A ball bearing deep in a robot's wrist casting must not creep toward the gearbox in front of it. Find a part that holds its outer ring. Depths are from the gearbox's flat back face into the casting.

- Bearing 6 × 13 × 5, at the bottom of a 13 mm bore; its near face lies 13 mm deep.
- The mouth of the bore is a recess 37 mm wide and 1.2 deep.
- An O-ring, 34 inside and 1.5 thick, lies in that recess and must keep its place.
- A shaft 8 mm thick turns through the middle at 6000 rpm.
- The gearbox's back face has a round opening in the middle, 28 mm wide.
- Push from the bearing: about 20 N.
- There's no room for screws, and the gearbox must still seat flat on the casting.
- Grease all round. Quantity 1,500 a year.

With no room for screws, the gearbox itself can do the holding: whatever lies in the recess is shut in when it's bolted down. So I make a thin flange with a tubular nose.

The nose is 12.9 mm outside, to slide down the 13 mm bore, and 11 inside. It touches only the bearing's outer ring and clears the shaft by 1.5 mm. The flange is 33 across, which leaves the O-ring its place round the edge and reaches 2.5 under the gearbox's face, all round the 28 mm opening. It ends 0.04 below that face, so the gearbox seats on the casting. For that, the retainer's length of 12.96 and its flange's 1.16 must hold to ±0.02, and so must the casting's depths, 18 to the bottom of the bore and 1.2 in the recess. A bearing of the normal class may be 0.12 narrower than 5, so at worst it can move 0.2 before the retainer stops it.

At 20 N strength is no question. Aluminium 6061-T6 turns quickly, and the part is drilled and turned from bar. Edges are broken by only 0.15, since the nose's end is a ring less than 1 mm wide and needs its face.

The part in CadQuery (millimetres):

```python
"""J6 retainer. It is turned about Z; the gearbox's back face lies at z = 39, and depths into the casting run down from there."""

import cadquery as cq

SLIP = 0.04  # the flange ends this far below the gearbox's face
J6_SEAT = -39
O_RING_GROOVE = 1.2
MINI_BACK_O_RING = 34
J6_BEARING_X = -26

RETAINER_EDGE = 0.15

spigot = (
    cq.Workplane("XY", origin=(0, 0, -J6_BEARING_X))
    .circle(12.9 / 2)
    .extrude(-J6_SEAT - O_RING_GROOVE + J6_BEARING_X)
    .faces("<Z")
    .edges()
    .chamfer(RETAINER_EDGE)
)

flange = (
    cq.Workplane("XY", origin=(0, 0, -J6_SEAT - O_RING_GROOVE))
    .circle((MINI_BACK_O_RING - 1) / 2)
    .extrude(O_RING_GROOVE - SLIP)
    .edges("%CIRCLE")
    .chamfer(RETAINER_EDGE)
)

result = (
    flange.union(spigot)
    .faces(">Z")
    .workplane(origin=(0, 0, 0))
    .hole(11)
    .edges(cq.selectors.RadiusNthSelector(0))
    .chamfer(RETAINER_EDGE)
)
```
